- Closes the battery pocket under a robot vacuum cleaner. The owner opens it with a household screwdriver.
- Datum: floor under the robot's middle; x right, y forward, z up.
- Shell opening: x ±93.1, y −66.4 to −11.9; shell from z 9.5 to 12. Between x ±82 the dust bin bounds it in front, at y −11.3. A lug 15.1 wide reaches in to x ±90.6 at y −38.5. The outside must be flush.
- The pocket's walls end at z 11.5, with inside faces at x −68.6 and 78, y −56.4 and −14.4.
- Pack: 0.34 kg, stands at z 11.5 on two rounded rows of 19.4 diameter, at y −45.9 and −24.9.
- Screw bosses with 2.3 pilots, ends at z 13.5: (−88.2, −52) and (−88.2, −25.5).
- Load: the whole robot stranded on an edge, 33 N from below.
- Carries a rating label. Flame retardant beside lithium cells.
- 200,000 a year.

Two screws sit at the left end, so the right end only needs to hook in. Two tongues, 11 mm wide and 1.6 mm thick, reach about 1.8 mm over the shell's edge. The owner slips them in at a slight tilt and drives the screws, whose heads are sunk.

The plate is 2 mm of flame-retardant ABS, injection moulded, with about 0.4 mm of gap to the shell and 1 mm to the dust bin. Its upper face meets the pocket's walls, which take a push from below. An edge along the middle gives 33 × 42/4 = 347 N mm. Over 150 mm of plate, 1.7 mm thick in the label's recess, that is about 5 MPa.

Two ribs 4.8 mm high cradle the outer flanks of the pack's rows and stop it from shifting fore and aft. A third, 8 mm high, runs almost the full length along the rear edge and stiffens the plate between its ends.

CAD program (build123d, mm):

```python
"""Battery cover."""

from math import copysign
from build123d import *

WALL = 2
DRAFT = 0.6
ROOT = 0.6
SIDES = (1, -1)  # right, left
CLEAR = 3.3
SINK = 6
BODY_R = 175
PLINTH_Z = 9.5
SHELL_WALL = 2.5
DOOR_HALF, DOOR_Y, DOOR_SCREWS, DOOR_SEAT = 92.7, (-66, -12.3), [(-88.2, -52), (-88.2, -25.5)], 11.9
POCKET_X = (-68.6, 78)
POCKET_Y = (-56.4, -14.4)


def rect(x0, x1, y0, y1, r=0):
    with BuildSketch() as outline:
        with Locations(((x0 + x1) / 2, (y0 + y1) / 2)):
            if r:
                RectangleRounded(abs(x1 - x0), abs(y1 - y0), r)
            else:
                Rectangle(abs(x1 - x0), abs(y1 - y0))
    return outline.sketch


def patch(at, w, h, r=0):
    return rect(at[0] - w / 2, at[0] + w / 2, at[1] - h / 2, at[1] + h / 2, r)


def disc(d, at=(0, 0)):
    with BuildSketch() as outline:
        with Locations(tuple(at)):
            Circle(d / 2)
    return outline.sketch


def pad(outline, z0, z1, draft=0, on=Plane.XY):
    """The outline extruded from z0 to z1; with draft it narrows toward z1."""
    way, solids = on.z_dir * (1 if z1 > z0 else -1), []
    for face in (on.offset(z0) * outline).faces():
        solid = Solid.extrude(face, way * abs(z1 - z0))
        sides = [side for side in solid.faces() if draft and abs(side.normal_at().dot(way)) < 0.5]
        solids.append(solid.draft(sides, Plane(on.offset(z0).origin, z_dir=way), draft) if draft else solid)
    return solids[0] if len(solids) == 1 else Part(solids)


def block(x0, x1, y0, y1, z0, z1, draft=0, r=0):
    return pad(rect(x0, x1, y0, y1, r), z0, z1, draft)


def post(at, d, z0, z1, draft=0):
    return pad(disc(d, at), z0, z1, draft)


def edges_at(shape, z):
    return shape.edges().filter_by(lambda edge: all(abs(edge.position_at(t).Z - z) < 0.001 for t in (0, 0.3, 1)))


def rooted(solid, z, r=ROOT):
    """A wall, rib or boss that stands on the level z or hangs from it, with a fillet round its root."""
    plate = post((0, 0), 4 * BODY_R, z, z + copysign(1, z - solid.center().Z))
    whole = (plate + solid).solid()
    return whole.fillet(r, edges_at(whole, z).sort_by(SortBy.LENGTH)[:-1]) - plate


def cut(*solids):
    add(list(solids), mode=Mode.SUBTRACT)


def door_plan(gap=0):
    notches = [patch((s * DOOR_HALF, -38.5), 5 - 2 * gap, 16 - 2 * gap) for s in SIDES]
    return rect(-DOOR_HALF - gap, DOOR_HALF + gap, DOOR_Y[0] - gap, DOOR_Y[1] + gap, 0.8) - notches


TONGUES, TONGUE_W, TONGUE_Z = (-62, -27), 11, PLINTH_Z + SHELL_WALL + 0.1


def under_tongues():
    return [block(DOOR_HALF, DOOR_HALF + 4, y, y + TONGUE_W, 0, TONGUE_Z) for y in TONGUES]


top = PLINTH_Z + WALL
with BuildPart() as cover:
    add(pad(door_plan(), PLINTH_Z, top))
    add([post(at, 8.6, PLINTH_Z + 1, DOOR_SEAT + 1.6) for at in DOOR_SCREWS])
    add([block(DOOR_HALF - 1.7, DOOR_HALF + 2.2, y, y + TONGUE_W, PLINTH_Z + 1, TONGUE_Z + 1.6) for y in TONGUES])
    add([rooted(block(POCKET_X[0] + 4.5, POCKET_X[1] - 3.5, y, y + 1.3, top, top + 4.8, DRAFT), top) for y in (POCKET_Y[0] + 0.6, POCKET_Y[1] - 1.9)])
    add(rooted(block(-84, 86, DOOR_Y[0] + 1.2, DOOR_Y[0] + 2.5, top, top + 8, DRAFT), top))  # the first two of the three ribs keep the pack from shifting fore and aft; it stands on the plate
    cut(*under_tongues())
    cut(block(-64.4, 64.4, -63, -15.4, 0, PLINTH_Z + 0.3, r=2))  # panel for the rating label
    cut(*[post(at, SINK - 0.2, 0, DOOR_SEAT) for at in DOOR_SCREWS])
    cut(*[post(at, CLEAR, 0, 20) for at in DOOR_SCREWS])

result = cover.part
```
